Two parallel steel links push side by side between a cam roller and a crank. Left alone, each can lean or twist on its pins. Design a tie that makes one stiff strut of the pair.

Datum is the middle plane between the links. Their inner faces lie 8.8 mm to each side, and each link is 3 mm thick and 12 mm wide where the tie goes. Both have a reamed 4 mm hole there, 48 mm from the roller's axis. Nothing may stand out beyond the links' outer faces, because other links swing past. The links share the push equally, so the tie sees only the racking between them, with a shock at every operation. It must never work loose in 12,000 operations. Make 3,000 a year.

The tie has to hold the links both apart and square, so it is a stud with two shoulders. The body is 17.6 mm long, exactly the distance between the links, and 7 mm in diameter. Against a 4 mm hole that leaves a shoulder 1.5 mm wide all round for the link to seat on. It also stays well within the link's 12 mm width.

A spigot at each end is 4.03 mm in diameter, a press fit in the 4 mm hole. It is 3 mm long, so it ends flush with the outer face and no head or nut stands in the way of the other links. A 0.3 mm chamfer starts it in the hole.

The load is small, so free-cutting steel will do, turned from bright bar. The body is zinc plated; the spigots stay bare, because plating would upset the press fit.

The part in CadQuery (millimetres):

```python
"""Link stud. It makes one stiff strut of the two main links."""

import cadquery as cq

TIGHT = 0.03
LINK_SPIGOT = 4
MAIN_LINK_X = 8.8
STEEL_LINK_T = 3

spigots = (
    cq.Workplane("XY")
    .circle((LINK_SPIGOT + TIGHT) / 2)
    .extrude(MAIN_LINK_X + STEEL_LINK_T, both=True)
    .faces("|Z")
    .edges()
    .chamfer(0.3)
)
body = cq.Workplane("XY").circle(7 / 2).extrude(MAIN_LINK_X, both=True)

result = body.union(spigots)
```
